This plate grips the end of an AT10 belt, 30 mm wide, against 1,000 N of pull inside a pocket 59 mm wide and 9.7 deep, which a flat face closes at its mouth. The belt's back lies in a channel 10.7 mm deep and turns away below round a nose of 12 mm radius, 57 mm wide with a rounded run-out beyond each end, whose centre is 22.7 mm in from the mouth and 10.6 mm below the line of two M6 threads, ±20 mm from the middle in the pocket's floor. The pocket reaches 20.5 mm above that line, with a radius of 3.5 mm in its upper corners, and opens 22.5 mm below it; 2,000 belt ends are clamped a year.

The belt's teeth need matching gaps, and those run straight across the width. So the plate is cut from a toothed 6061-T6 extrusion, 57 mm wide, then drilled and countersunk.

The height allows three teeth on the straight and one at the start of the nose. A toe follows the belt about 40° round the nose and keeps that fourth tooth engaged. Where it passes the pocket's floor, the nose's run-outs leave it 2 mm at each side.

The plate must squeeze the belt, not the pocket. Its face stops 1 mm short of the pocket's floor, so the two M6 screws press on the belt alone, with about 5 kN together. If half of that relaxes, friction at 0.3 still holds 750 N. The teeth bear an estimated 880 N, to be tested.

Behind the gaps 6 mm of metal remain. The countersunk heads and the plate's back stay 0.2 mm below the mouth.

The top gap breaks out through the upper edge. Its full shape would leave a lip there, 0.8 mm thick at its root, that tapers to a 25° knife edge: it would extrude badly and could cut a finger. It would bear no pull, so the die leaves it out, and above the top tooth the section ends level with the gap's floor, 6 mm thick, with its edge rounded to 0.5 mm. Square upper corners would clear the pocket's by only 0.1 mm, which tolerances can use up, so both get a 1 mm chamfer after sawing, which leaves 0.7 mm.

CAD program (build123d, mm):

```python
"""Clamp plate."""

from math import degrees, radians, tan
from build123d import *

GRID = 45
CELL = GRID / 2
PITCH = 10
BELT_BACK = 2
TOOTH_H = 2.5
TOOTH_TIP = 5
TOOTH_FLANK = 25
CHANNEL_DEPTH = 10.7
NOSE_R = 12
NOSE_X, NOSE_Z = CHANNEL_DEPTH + NOSE_R, NOSE_R - CELL - 0.1
CLAMP_W, CLAMP_TOP, CLAMP_FLOOR, CLAMP_TOE_X, CLAMP_SCREW_Y = 57, 19.3, 6, 12, 20
CLAMP_TEETH, CLAMP_TOOTH_Z, CORD_DEPTH = 4, 16, 1.25  # teeth in the clamp, the highest of them, and the cords under the belt's back
CLAMP_X = CHANNEL_DEPTH - BELT_BACK - TOOTH_H - CLAMP_FLOOR
CLAMP_CHAMFER = 1  # on the upper corners, which face the pocket's rounded ones
TIE_HOLE_D = 6.6
SUNK_HEAD = {4: (8.96, 2.48, 2.5), 6: (13.44, 3.72, 4)}  # ISO 10642
SIDES = (-1, 1)


def outline(points, radius=0, plane=Plane.XY):
    """A closed outline through points, with its corners rounded."""
    with BuildSketch(plane) as sketch:
        with BuildLine():
            if radius:
                FilletPolyline(*points, radius=radius, close=True)
            else:
                Polyline(*points, close=True)
        make_face()
    return sketch.sketch


def symmetric(half):
    """The points of a half outline and of its mirror image about the upright axis."""
    return [*half, *[(-u, v) for u, v in reversed(half)]]


def tooth_shape():
    """An AT10 tooth that points to -y from its root on y = 0."""
    tip = TOOTH_TIP / 2
    return outline(symmetric([(tip, -TOOTH_H), (tip + (TOOTH_H + 0.5) * tan(radians(TOOTH_FLANK)), 0.5)]))


def end_tooth(k):
    """The place of the belt's k-th tooth from its end: down the channel, and on round the nose."""
    z = CLAMP_TOOTH_Z - k * PITCH
    turn = degrees(max(NOSE_Z - z, 0) / (NOSE_R + CORD_DEPTH))
    return Location((NOSE_X, max(z, NOSE_Z)), turn) * Location((-NOSE_R - BELT_BACK, 0), -90)


def clamp_section():
    """Its toe follows the belt round the nose. It bears on the belt alone, 1 clear of the pocket's floor, so its screws squeeze the belt."""
    with BuildSketch() as section:
        add(outline([(CLAMP_X, CLAMP_TOP), (CLAMP_X, -CELL), (CLAMP_TOE_X, -CELL), (CLAMP_TOE_X, CLAMP_TOP)], 0.5))
        with Locations((NOSE_X, NOSE_Z + GRID / 2)):
            SlotCenterToCenter(GRID, 2 * (NOSE_R + BELT_BACK), rotation=90, mode=Mode.SUBTRACT)
        with Locations(*[end_tooth(k) for k in range(CLAMP_TEETH)]):
            add(tooth_shape(), mode=Mode.SUBTRACT)
        with Locations((CLAMP_X + CLAMP_FLOOR, CLAMP_TOOTH_Z)):  # no lip above the top tooth: it would taper to a knife edge
            Rectangle(PITCH, PITCH, align=(Align.MIN, Align.MIN), mode=Mode.SUBTRACT)
        fillet(section.vertices().sort_by_distance((CLAMP_X + CLAMP_FLOOR, CLAMP_TOP))[0], 0.5)
    return section.sketch


with BuildPart() as plate:
    extrude(Plane.XZ * clamp_section(), CLAMP_W / 2, both=True)
    with Locations(*[Plane((CLAMP_X, side * CLAMP_SCREW_Y, 0), z_dir=(-1, 0, 0)) for side in SIDES]):
        CounterSinkHole(TIE_HOLE_D / 2, SUNK_HEAD[6][0] / 2, counter_sink_angle=90)
    y, z, leg = CLAMP_W / 2 + CLAMP_CHAMFER, CLAMP_TOP + CLAMP_CHAMFER, 3 * CLAMP_CHAMFER
    for side in SIDES:  # chamfers of the upper corners, cut from outside the plate
        extrude(outline([(side * y, z), (side * (y - leg), z), (side * y, z - leg)], plane=Plane.YZ), CLAMP_TOE_X, both=True, mode=Mode.SUBTRACT)

result = plate.part
```
